A delivery robot's plastic cargo box stands on two of these, which hold it clear of the aluminium floor. Each lies fore and aft below two M4 screws that pass down through the box into nuts in the floor, 340 mm apart; the midpoint between them is the datum. The lid's slats slide in under the rear of the box, up to 9.5 mm above the floor and to within 221 mm of the datum, and the box must not touch them; its front edge is 203 mm ahead of the datum. With 25 kg on board a kerb hit puts 370 N on each piece, rinse water may run underneath, and we use 2,000 a year.

All this piece does is keep a height and spread a load, so it should cost almost nothing. A flat PVC bar, sawn to length and drilled twice, is enough, and it doesn't corrode or soak up rinse water.

The bar is 12 mm high. That leaves 2.5 mm between the box and the slats at their highest. It is 400 mm long, 200 mm either way from the middle: it supports the box nearly to its front edge and ends 21 mm before the slats' farthest reach.

At 40 mm wide it presses on the box's floor with 370/(40 × 400) = 0.02 MPa, so the thin plastic isn't marked. The two 4.5 mm holes let the box's own screws clamp bar and box together, and no other fastener is needed.

The part in CadQuery (millimetres):

```python
"""Bearer."""

import cadquery as cq

BEARER_H = 12
BEARER_L = 400
BOTH = (1, -1)


def make_bearer():
    return (
        cq.Workplane("XY")
        .box(40, BEARER_L, BEARER_H, centered=(True, True, False))
        .faces(">Z")
        .workplane()
        .pushPoints([(0, j * 170) for j in BOTH])
        .hole(2 * 2.25)
    )


result = make_bearer()
```
